- The insulating wall of a 12 kV vacuum interrupter, with air outside and vacuum inside.
- Datum: its lower end face. Metal caps are brazed to both ends, 157 mm apart; their rims are edge-on rings, 73.5 mm inside and 75.5 outside.
- It also holds a floating steel shield, which grips it between two faces 3 mm apart and centred 112 mm up. The shield is 63 mm across at its waist and 69 mm just below.
- In the sealing furnace, near 800 °C, the shield's waist grows 0.27 mm more on the radius than the wall does.
- Outside: 120 mm clearance, 160 mm creepage, indoor air.
- Room: 92 mm diameter.
- Load: atmospheric pressure, up to 30 N m of twist and a 400 N pull between the caps; the contact force bypasses it.
- 50,000 a year.

Alumina insulates, stays tight and survives the furnace. The tube has a 71 mm bore and a 79 mm root, so the cap rims land near the middle of a 4 mm wall. Air pressing on the ends gives only about 0.5 MPa.

A smooth 157 mm wall would miss the creepage. Twenty-six round ribs, 1.5 mm high, each add 1.1 mm and bring it to 185 mm. Their blended roots suit turning before firing, and the diameter over them is 82 mm.

Inside, a ledge 3 mm high narrows the bore to 64.6 mm. The shield's 69 mm shoulder overlaps it by 2.2 mm on the radius, while the waist has 0.8 mm of room, more than its furnace growth. The flanks are flat so that the steel can slide on them, and 1 mm fillets ease the roots.

The tube is pressed isostatically, turned green and fired. Only the ends are ground, then metallised for brazing; the outside is glazed.

CAD program (build123d, mm):

```python
"""Envelope."""

from build123d import *

EDGE = 0.5  # radius of the ledge's inner corners
BODY_D = 82
ENVELOPE_H, ROOT_D, ARRIS = 157, 79, 0.2
RIB_PITCH, RIB_R, RIB_BLEND = 5.55, 1.6, 1.4
LOWER_RIBS, UPPER_RIBS, FIRST_RIB = 19, 7, 5
BORE_D = 71
LEDGE_D, LEDGE_H, LEDGE_R, LEDGE_UP = 64.6, 3, 1, 112  # behind the smooth band; the shield slides on its flat flanks in the furnace

lower = [FIRST_RIB + i * RIB_PITCH for i in range(LOWER_RIBS)]
upper = [ENVELOPE_H - FIRST_RIB - i * RIB_PITCH for i in range(UPPER_RIBS)]
bore, ledge, root = BORE_D / 2, LEDGE_D / 2, ROOT_D / 2
over, under = LEDGE_UP + LEDGE_H / 2, LEDGE_UP - LEDGE_H / 2
with BuildPart() as envelope:
    with BuildSketch(Plane.XZ) as wall:
        Polygon((bore, 0), (root, 0), (root, ENVELOPE_H), (bore, ENVELOPE_H), (bore, over),
                (ledge, over), (ledge, under), (bore, under), align=None)
        with Locations([(BODY_D / 2 - RIB_R, z) for z in lower + upper]):
            Circle(RIB_R)
        fillet([v for v in wall.vertices() if abs(v.X - root) < 0.01 and 1 < v.Y < ENVELOPE_H - 1], RIB_BLEND)
        fillet([v for v in wall.vertices() if abs(v.X - bore) < 0.01 and 1 < v.Y < ENVELOPE_H - 1], LEDGE_R)
        fillet([v for v in wall.vertices() if abs(v.X - ledge) < 0.01], EDGE)
        chamfer([v for v in wall.vertices() if not 1 < v.Y < ENVELOPE_H - 1], ARRIS)
    revolve(axis=Axis.Z)

result = envelope.part
```
